This is the debris bin under a pool cleaner. Datum: the floor below the cleaner's centre; X across, Y lengthwise.

- A net frame lies on it: an octagon 246 x 306 mm, its ends 89 and sides 122 mm long, underside at Z 70.5. The chassis rim round it, 252 x 312 mm, ends at Z 68.3 and must carry no load.
- Three latches pull it up with 20, 20 and 14 N, and three times that while closing. Their 3 mm pins lie at Z 66: at X ±135, centred on Y 0, and at Y -177, centred on X -42. Each needs 46 mm between supports.
- Castors sweep 50 mm round X ±118, Y ±158.
- Two brush strips, 140 x 12 mm, seat at Z 22, Y ±17, with 2.9 mm screws at X ±64.
- A 1 mm rubber flap closes the intake from above, hung by 3.5 mm holes at Y 12.5, X ±18 and ±54.
- Intake 1.1 L/s; liner folds 6 mm high; at least 1 L of debris.
- 150,000 a year.

The bin has to bring suction to the floor, hold a litre and pass the latches' pull to the net frame. At 150,000 a year it is one ABS injection moulding, with 2.5 mm walls.

- **Intake:** a 132 x 16 mm slot with lips at Z 9, clear of the folds. Water passes under them at about 1.1 L/s / 2,660 mm² = 0.4 m/s. The slot rises as a chimney to Z 38, where four barbed pegs hold the flap.
- **Bowl:** flat in the middle, rising at 14° to the ends and 45° to the sides. It holds about 2 L. The cut corners pass about 6 mm outside the castors' sweep.
- **Rim:** a raised ring carries the net frame at Z 70.5. The rim round it stops at Z 68, 0.3 mm short of the chassis, so the latches clamp only the frame.
- **Latch ears:** pairs of tapered ribs run up from the bowl, 46 mm apart. Six slides form their pin holes. The end latch's outer ear, at X -67.7, comes nearest to a castor: 118 - 67.7 = 50.3 mm from its axis, only 0.3 mm outside the sweep. The wheel reaches 50 mm only at its axle's height, Z 36; beside the ear, above Z 46, it reaches about 48 mm, which leaves just over 2 mm. The ear must not move outward.
- **Brushes:** a shallow frame surrounds both strips.

The model, in build123d:

```python
"""Tray."""

import functools
import math
from build123d import *

WALL = 2.5
DRAFT, LEAST_DRAFT = 1.0, 0.55
ABS_GRIP = 0.02
SMALL_PILOT = 2.2
TRAY_X, TRAY_Y, TRAY_END, TRAY_SIDE = 126, 156, 46, 62  # half sizes, and half lengths of end and side
RIM_Z = 68
NET_Z = 70.5
BELLY_Z, BELLY_Y, BELLY_RISE, BELLY_X, BELLY_BILGE = 22, 32, 14, 90, 45  # its flat, and the slopes beyond
SLOT_HALF, SLOT_Y, SLOT_TOP, MOUTH_Z = 66, 8, 38, 9
BRUSH_HALF = 70
BRUSH_Y = 17
BRUSH_W = 12
BRUSH_SCREW_X = 64
PEG_Y = SLOT_Y + 4.5
PEG_X = (-54, -18, 18, 54)
PEG_D = 4
FLAP_T = 1
PIVOT_U, PIVOT_Z, LINK, PAST_CENTRE = 9, 66, 11, 36  # the hook's pin passes dead centre by 36 degrees, which lets the hook back by 1.1
LINK_Z = PIVOT_Z - LINK * math.cos(math.radians(PAST_CENTRE))
EAR_HALF = 23
LATCH_PIN = 3
CATCH_X = -42
CATCH_ROOT = 168
SIGNS = (1, -1)
LATCHES = [Pos(TRAY_X, 0), Rot(Z=180) * Pos(TRAY_X, 0), Pos(CATCH_X, -CATCH_ROOT) * Rot(Z=-90)]


def tan(degrees):
    return math.tan(math.radians(degrees))


def at_x(x):
    """Sketch plane with coordinates y, z."""
    return Plane.YZ.offset(x)


def at_y(y):
    """Sketch plane with coordinates x, z; its normal points to -Y."""
    return Plane.XZ.offset(-y)


def at_z(z):
    return Plane.XY.offset(z)


def outline(points, plane=Plane.XY):
    """A face through corners (u, v), or (u, v, radius) where they are rounded."""
    if sum(a[0] * b[1] - b[0] * a[1] for a, b in zip(points, [*points[1:], points[0]])) < 0:
        points = points[::-1]
    face = Face(Wire.make_polygon([(p[0], p[1], 0) for p in points]))
    for u, v, radius in (p for p in points if len(p) == 3):
        face = face.fillet_2d(radius, [face.vertices().sort_by_distance((u, v, 0))[0]])
    return plane * face


def oblong(u0, u1, v0, v1, plane=Plane.XY, radius=None):
    corner = (radius,) if radius else ()
    return outline([(u0, v0, *corner), (u1, v0, *corner), (u1, v1, *corner), (u0, v1, *corner)], plane)


def block(x0, x1, y0, y1, z0, z1):
    return Solid.make_box(abs(x1 - x0), abs(y1 - y0), abs(z1 - z0), Plane((min(x0, x1), min(y0, y1), min(z0, z1))))


def prism(face, way):
    return Solid.extrude(face, Vector(way))


def blend(*faces):
    """A ruled solid through like outlines."""
    return Solid.make_loft([f.outer_wire() for f in faces], ruled=True)


def turned(points, axis=Axis.Z):
    """A solid of revolution from (radius, place along the axis)."""
    return Plane(axis.position, z_dir=axis.direction) * Solid.revolve(outline(points, Plane.XZ), 360, Axis.Z)


def upright(x, y):
    return Axis((x, y, 0), (0, 0, 1))


def along_y(x, z):
    return Axis((x, 0, z), (0, 1, 0))


def pin(radius, root, tip, axis=Axis.Z, draft=DRAFT):
    """A drafted pin, or the hole that such a pin leaves: radius at its root, less at its tip."""
    return turned([(0, root), (radius, root), (radius - abs(tip - root) * tan(draft), tip), (0, tip)], axis)


def cored(radius, mouth, end, axis=Axis.Z):
    """A cored hole: radius holds at its end, and it opens toward its mouth by the least draft."""
    return pin(radius + abs(end - mouth) * tan(LEAST_DRAFT), mouth, end, axis, LEAST_DRAFT)


def rib(x0, x1, y0, y1, root, tip, draft=0.6):
    """A drafted upright rib: its sizes hold at the tip, and it grows toward its root."""
    g = abs(tip - root) * tan(draft)
    return blend(oblong(x0 - g, x1 + g, y0 - g, y1 + g, at_z(root)), oblong(x0, x1, y0, y1, at_z(tip)))


def sides(*shapes):
    return [s for shape in shapes for s in (shape, shape.mirror(Plane.YZ))]


def ends(*shapes):
    return [s for shape in shapes for s in (shape, shape.mirror(Plane.XZ))]


def corners(*shapes):
    return ends(*sides(*shapes))


def octagon(inset, z):
    bend = math.degrees(math.atan2(TRAY_X - TRAY_END, TRAY_Y - TRAY_SIDE))
    quarter = [(TRAY_X - inset, TRAY_SIDE - inset * tan(bend / 2)), (TRAY_END - inset * tan(45 - bend / 2), TRAY_Y - inset)]
    half = quarter + [(-a, b) for a, b in quarter[::-1]]
    return outline([(*p, max(14 - inset, 3) if inset < 11 else 3) for p in half + [(a, -b) for a, b in half[::-1]]], at_z(z))


def octagonal(inset0, z0, inset1, z1):
    return blend(octagon(inset0, z0), octagon(inset1, z1))


def belly(inset):
    """The tray's bowl: flat in the middle, rising to both ends and rounded to both sides."""
    def profile(flat, slope, radius, z, plane):
        knee = flat - inset * tan(slope / 2)
        half = [(knee, z + inset, radius - inset), (170, z + inset + (170 - knee) * tan(slope)), (170, 120)]
        return outline(half + [(-p[0], *p[1:]) for p in half[::-1]], plane)

    lengthwise = prism(profile(BELLY_Y, BELLY_RISE, 40, BELLY_Z, at_x(-140)), (280, 0, 0))
    crosswise = prism(profile(BELLY_X, BELLY_BILGE, 45, BELLY_Z - 0.5, at_y(-170)), (0, 340, 0))
    return octagonal(3 + inset, RIM_Z + 0.5, 10 + inset, BELLY_Z - 2) & lengthwise & crosswise


def is_sharp(edge, solid):
    first, second = (f.normal_at(edge @ 0.5) for f in solid.faces() if any(edge.is_same(e) for e in f.edges()))
    return first.get_angle(second) > 10


def latch_ear(way, root):
    """One of the two ribs that carry a latch's pin, in the latch's frame; root is where it leaves the belly."""
    top = PIVOT_Z + 5
    profile = outline([root, (PIVOT_U - 10, root[1] + 3 + (45 - root[1]) * 0.6, 22), (PIVOT_U + 5.5, LINK_Z - 3, 12), (PIVOT_U + 4.5, top, 4), (PIVOT_U - 4, top, 3), (PIVOT_U - 6, RIM_Z - 0.5), (root[0], RIM_Z - 0.5)], at_y(-40))
    blade = blend(*[oblong(-60, 20, way * (EAR_HALF + g), way * (EAR_HALF + 2.7 - g), at_z(z)) for z, g in ((25, 0.45), (RIM_Z - 1, 0), (top + 1, 0.1))])
    return prism(profile, (0, 80, 0)) & blade


def latch_pin_holes():
    return [place * pin(LATCH_PIN / 2 - ABS_GRIP, -EAR_HALF - 4, EAR_HALF + 4, along_y(PIVOT_U, PIVOT_Z), 0) for place in LATCHES]


def floor_slot(grow, z0=MOUTH_Z - 1, z1=SLOT_TOP + 1, flare=0.6):
    return blend(*[oblong(-SLOT_HALF - g, SLOT_HALF + g, -SLOT_Y - g, SLOT_Y + g, at_z(z), 4 + g) for z, g in ((z0, grow + flare), (z1, grow))])


@functools.cache
def make_tray():
    with BuildPart() as tray:
        add(belly(0))
        fillet([e for e in tray.edges() if e.bounding_box().max.Z < RIM_Z - 5 and is_sharp(e, tray.part)], 3)
        add(prism(octagon(0.25, RIM_Z - WALL), (0, 0, WALL)))
        add([place * latch_ear(way, root) for place, root in zip(LATCHES, ((-27, 33), (-27, 33), (-52, 44))) for way in SIGNS])
        add(LATCHES[2] * block(TRAY_Y - CATCH_ROOT - 22, 2, -EAR_HALF - 1, EAR_HALF + 1, RIM_Z - WALL, RIM_Z - 0.5))  # braces the end latch's ears
        add(belly(WALL), mode=Mode.SUBTRACT)
        add(octagonal(2.7, RIM_Z - 0.5, 2.9, NET_Z) - octagonal(5.2, RIM_Z - 0.5, 5.1, NET_Z))
        # frame round the brushes and the slot, with a boss in its front wall
        edge = BRUSH_Y + BRUSH_W / 2 + 0.4
        add(rib(-BRUSH_HALF - 2.6, BRUSH_HALF + 2.6, -edge - 2.2, edge + 2.2, BELLY_Z + 1, BELLY_Z - 5, 1).fuse(pin(3, BELLY_Z + 1, BELLY_Z - 6, upright(8, -edge - 1.5))) - rib(-BRUSH_HALF - 0.4, BRUSH_HALF + 0.4, -edge, edge, BELLY_Z - 7, BELLY_Z, 1))
        # the slot's lips, which bring the suction down to the floor, and its chimney, with pegs for the flap
        add([floor_slot(2.6, MOUTH_Z, BELLY_Z + 1, -0.25), floor_slot(2.2, BELLY_Z + 1, SLOT_TOP, 0.3)])
        for x in PEG_X:
            r, head = PEG_D / 2, SLOT_TOP + FLAP_T + 0.1
            peg = turned([(0, SLOT_TOP - 1), (r, SLOT_TOP - 1), (r, head), (r + 0.2, head + 0.2), (r + 0.2, head + 0.8), (r - 0.6, head + 2), (0, head + 2)], upright(x, PEG_Y))
            add([pin(3.1, BELLY_Z + 1, SLOT_TOP, upright(x, PEG_Y)), peg])
            add(pin(1.4, BELLY_Z - 1, SLOT_TOP - 2, upright(x, PEG_Y), 0.6), mode=Mode.SUBTRACT)
        add(floor_slot(0), mode=Mode.SUBTRACT)
        add(corners(pin(3.2, BELLY_Z + 1, BELLY_Z + 13.5, upright(BRUSH_SCREW_X, BRUSH_Y))))
        add(corners(cored(SMALL_PILOT / 2, BELLY_Z - 1, BELLY_Z + 11.5, upright(BRUSH_SCREW_X, BRUSH_Y))), mode=Mode.SUBTRACT)
        add(latch_pin_holes(), mode=Mode.SUBTRACT)
    return tray.part


result = make_tray()
```
